This part closes a cap lamp's battery box (IP65) and carries its tilt hinge. 100,000 a year.

Datum: middle of the box's mouth; y rearward, z up.
- Mouth 72.4 x 24 mm. A tongue 1.5 mm high, 0.75 mm inside the outline, presses a gasket 1.2 mm wide, from 2.0 to 1.6 mm.
- Board 68.2 x 19.8 mm, top at z 1, to be held down by its edge. Its charge lights, near x 6.5, y 2.5, must be seen.
- Screws of 2.2 mm at x ±23.5, y ±15.
- Switch at x 26, y 0, top at z 11, under a rubber boot for a 12 mm hole.
- Charging socket 6.4 mm square at x -4.5, y -5, top at z 14.8. Its rubber flap needs holes of 5.2 mm there and 2.4 mm at x 3.6.
- Hinge axis at y -17, z 11: M2.5 heat-set inserts, 3.5 x 5 mm, in faces at x ±12.3. The hinge's springs press on each face, and pull on each insert, with 105 N.
- Below the hinge, the lamp's bowl rises to z 7.8.

The lights must show and the hinge must bear load, so I choose clear blue polycarbonate, injection moulded. No separate window has to be sealed.

The height follows the parts beneath. The middle rises to 17 mm over the socket, and the shoulders stay at 10 mm, low enough for the switch to reach its boot. The roof is 2 mm thick. A collar under it leads the socket in.

A groove 1.6 mm wide round the mouth takes gasket and tongue. Its inner lip, 1 mm wide, ends at z 1 and holds the board down. This makes the side walls about 3.6 mm thick, more than I would like in a moulding.

In front, a hood carries the hinge's barrel, cored from below and cut to clear the bowl by 0.3 mm. The insert holes are blind, 6.3 mm deep, so they cannot leak; two slides form them. They are 3.2 mm across, so that the inserts, sunk in hot, melt their knurls 0.15 mm into the plastic all round. In holes of the inserts' own 3.5 mm the knurls would have nothing to grip, and the springs could pull them out. If the inserts' maker gives another size, that one holds. The screw ears stand outside the gasket.

The part in CadQuery (millimetres):

```python
"""Cover."""

import math
import cadquery as cq

DRAFT = 1
LEAN = math.tan(math.radians(DRAFT))
AXIS_Z = 33
LIP = 3.1
SEAL_T, SQUEEZE = 2, 0.2  # the gaskets, 40 Shore A and greased, lose a fifth of their thickness
LENS_AT = LIP + SEAL_T * (1 - SQUEEZE)  # the front rim of the lamp cup, along the lamp's axis
NECK_R = 29.6
COLLAR_R, COLLAR_AT, COLLAR_L = 32.5, 15.5, 1.4
BOWL = [(30.2, COLLAR_AT + COLLAR_L), (26, 34), (17.3, 48)]
BOX_Y, SEAM_Z = 59, 47
BOX_W = 72.4
BOX_D = 24
BOX_EDGE = 3
TONGUE_H = 1.5
GROOVE_IN, GROOVE_W, GROOVE_LIP = 0.5, 1.6, 1  # the cover's groove holds the gasket and takes the tongue; its inner lip holds the board down
BOSS_X = 23.5
BOSS_Y = 15
BOSSES = [(sx * BOSS_X, sy * BOSS_Y) for sy in (-1, 1) for sx in (1, -1)]
CLEAR_D = 2.5
COVER_W, COVER_D, SHOULDER_H, COVER_EDGE, ROOF = 73.4, 25, 10, 1.2, 2
CROWN_W, CROWN_H, CROWN_FRONT = 24.4, 17, -17
EAR_R, EAR_H, EAR_SEAT, EAR_BORE = 3.6, 4.3, 2.4, 4.6
PIVOT_Y, PIVOT_Z, BARREL_R, HUB_X, HUB_R = -17, 11, 4.3, 12.3, 3.5
INSERT_BORE = 3.2  # the heat-set inserts are 3.5 across, and melt their knurls into the wall
INSERT_HOLE = 6.3
BUTTON_X = 26
BUTTON_HOLE_R = 6
DOME_R = 7.2
RECESS = 0.3
FLAP_Y = -5
PORT_X = -4.5
PORT_D = 5.2
STUD_X = 3.6
STUD_D = 2.4
WINDOW_X, WINDOW_Y = 6.5, 2.5  # a shallow dimple marks the place of the charge lights
BOARD_T = 1.2
BOARD_Z = -0.2
BOARD_TOP = BOARD_Z + BOARD_T
SOCKET_W = 6.4


def cored(d, depth):
    """A cored hole from z = 0 down, d across at its mouth."""
    return cq.Workplane(obj=cq.Solid.makeCone(d / 2 - 0.6 * LEAN * depth, d / 2, depth, cq.Vector(0, 0, -depth)))


def rounded(width, depth, radius):
    """A rectangle with rounded corners."""
    return cq.Sketch().rect(width, depth).vertices().fillet(radius).reset()


def seam(inset):
    """The outline of the box's mouth, or of what lies inset inside it."""
    return rounded(BOX_W - 2 * inset, BOX_D - 2 * inset, max(BOX_EDGE - inset, 0.8))


def bowl(grow=0):
    """The outside of the lamp cup, in its place below the cover."""
    arc = [(r + grow, z) for r, z in BOWL]
    back = COLLAR_AT + COLLAR_L
    return (
        cq.Workplane("XY", origin=(0, -BOX_Y, AXIS_Z - SEAM_Z))
        .polyline([arc[-1], (0, arc[-1][1]), (0, LENS_AT), (NECK_R, LENS_AT), (NECK_R, COLLAR_AT - 0.1), (COLLAR_R, COLLAR_AT), (COLLAR_R, back - 0.2), arc[0]])
        .threePointArc(arc[1], arc[2])
        .close()
        .revolve(360, (0, 0, 0), (0, 1, 0))
    )


def cover_room():
    """The inside of the cover."""
    lip = GROOVE_IN + GROOVE_W + GROOVE_LIP
    # rebate for the tongue, with a lead-in
    inside = cq.Workplane("XY").placeSketch(seam(GROOVE_IN)).extrude(BOARD_TOP)
    inside = inside.union(cq.Workplane("XY").placeSketch(seam(GROOVE_IN - 0.2)).extrude(BOARD_TOP, taper=20))
    # groove for the gasket
    groove_h = TONGUE_H + SEAL_T * (1 - SQUEEZE)
    groove = (
        cq.Workplane("XY").placeSketch(seam(GROOVE_IN)).extrude(groove_h)
        .cut(cq.Workplane("XY").placeSketch(seam(GROOVE_IN + GROOVE_W)).extrude(groove_h))
    )
    inside = inside.union(groove)
    for width, height in ((BOX_W - 2 * lip, SHOULDER_H), (CROWN_W - 2 * ROOF, CROWN_H)):  # rooms under shoulders and crown
        room = (
            cq.Workplane("XY", origin=(0, 0, BOARD_TOP))
            .placeSketch(rounded(width, BOX_D - 2 * lip, 0.8))
            .extrude(height - ROOF - BOARD_TOP, taper=DRAFT)
            .faces(">Z").edges().fillet(ROOF / 4)
        )
        inside = inside.union(room)
    # collar that leads the socket in and steadies it
    mouth = SOCKET_W + 0.7 + 2 * 2.5 * math.tan(math.radians(10))
    collar_base = cq.Workplane("XY", origin=(PORT_X, FLAP_Y, CROWN_H - ROOF - 2.5))
    collar = (
        collar_base.rect(SOCKET_W + 3.6, SOCKET_W + 3.6).extrude(2.5)
        .cut(
            cq.Workplane("XY", origin=(PORT_X, FLAP_Y, CROWN_H - ROOF - 2.5))
            .rect(mouth, mouth)
            .extrude(2.5, taper=10)
        )
    )
    return inside.cut(collar)


front = -COVER_D / 2
cover = (
    cq.Workplane("XY")
    .placeSketch(rounded(COVER_W, COVER_D, BOX_EDGE))
    .extrude(SHOULDER_H, taper=DRAFT)
    .faces(">Z").edges().fillet(COVER_EDGE)
)

# raised middle, with a hood over the bowl and the pivot's barrel
side_points = [
    (front, 0),
    (COVER_D / 2, 0),
    (COVER_D / 2 - CROWN_H * LEAN, CROWN_H),
    (CROWN_FRONT + 0.1, CROWN_H),
    (CROWN_FRONT, PIVOT_Z - BARREL_R + 0.2),
    (front - 0.05, 2.5),
    (front, 0),
]
side = cq.Sketch().polygon(side_points).vertices(">Y").fillet(1.5).reset()
top_x = CROWN_W / 2 - CROWN_H * LEAN
ends = (
    cq.Sketch()
    .polygon([(-CROWN_W / 2, 0), (CROWN_W / 2, 0), (top_x, CROWN_H), (-top_x, CROWN_H), (-CROWN_W / 2, 0)])
    .vertices(">Y").fillet(0.8).reset()
)
crown = (
    cq.Workplane("YZ").placeSketch(side).extrude(CROWN_W, both=True)
    .union(cq.Workplane("YZ").center(PIVOT_Y, PIVOT_Z).circle(BARREL_R).extrude(CROWN_W, both=True))
    .intersect(cq.Workplane("XZ").placeSketch(ends).extrude(COVER_D, both=True))
)

# the hood is hollow below and clears the bowl
hollow = (
    bowl(0.3)
    .union(
        cq.Workplane("XY", origin=(0, front - 0.6, -1))
        .rect(CROWN_W - 3.2, 1.8)
        .extrude(CROWN_H - ROOF + 1, taper=DRAFT / 2)
    )
    .union(
        cq.Workplane("XY", origin=(0, PIVOT_Y + 0.7, -1))
        .rect(7, 5.6)
        .extrude(PIVOT_Z + 3, taper=DRAFT / 2)
    )
    .cut(
        cq.Workplane("YZ")
        .polyline([(front, 0), (front, -40), (0, -40), (0, CROWN_H), (front - CROWN_H * LEAN, CROWN_H)])
        .close()
        .extrude(CROWN_W, both=True)
    )
)
cover = cover.union(crown.cut(hollow))

for end in (1, -1):
    hub = cq.Workplane("YZ", origin=(end * HUB_X, PIVOT_Y, PIVOT_Z)).circle(HUB_R).extrude(-end)
    insert = cq.Workplane("YZ", origin=(end * HUB_X, PIVOT_Y, PIVOT_Z)).circle(INSERT_BORE / 2).extrude(-end * INSERT_HOLE)
    cover = cover.union(hub).cut(insert)

# screw ears
ear_x = 0.8 * EAR_R
ear_y = math.sqrt(EAR_R**2 - ear_x**2)
for x, y in BOSSES:
    s = math.copysign(1, y)
    ear = (
        cq.Workplane("XY", origin=(x, y, 0))
        .moveTo(-s * ear_x, -s * 3.6)
        .lineTo(s * ear_x, -s * 3.6)
        .lineTo(s * ear_x, -s * ear_y)
        .threePointArc((0, s * EAR_R), (-s * ear_x, -s * ear_y))
        .close()
        .extrude(EAR_H, taper=DRAFT)
    )
    cover = cover.union(ear)

screw = (
    cq.Workplane(obj=cq.Solid.makeCone(EAR_R - 0.4, EAR_R - 0.3, SHOULDER_H - EAR_H))
    .union(cored(EAR_BORE, EAR_H - EAR_SEAT))
    .union(cored(CLEAR_D + 0.1, EAR_H))
)
for x, y in BOSSES:
    cover = cover.cut(screw.translate((x, y, EAR_H)))

cover = cover.cut(cover_room())

cover = (
    cover.copyWorkplane(cq.Workplane("XY", origin=(0, 0, SHOULDER_H)))
    .pushPoints([(BUTTON_X, 0)])
    .cboreHole(2 * BUTTON_HOLE_R, 2 * (DOME_R + 0.8), RECESS, ROOF)
)
cover = (
    cover.copyWorkplane(cq.Workplane("XY", origin=(0, 0, CROWN_H)))
    .pushPoints([(PORT_X, FLAP_Y)])
    .hole(PORT_D, ROOF)
)
cover = (
    cover.copyWorkplane(cq.Workplane("XY", origin=(0, 0, CROWN_H)))
    .pushPoints([(STUD_X, FLAP_Y)])
    .hole(STUD_D, ROOF)
)
window = cq.Workplane("XY", origin=(WINDOW_X, WINDOW_Y, CROWN_H)).slot2D(6, 3, 90).extrude(-RECESS)
cover = cover.cut(window)

result = cover
```
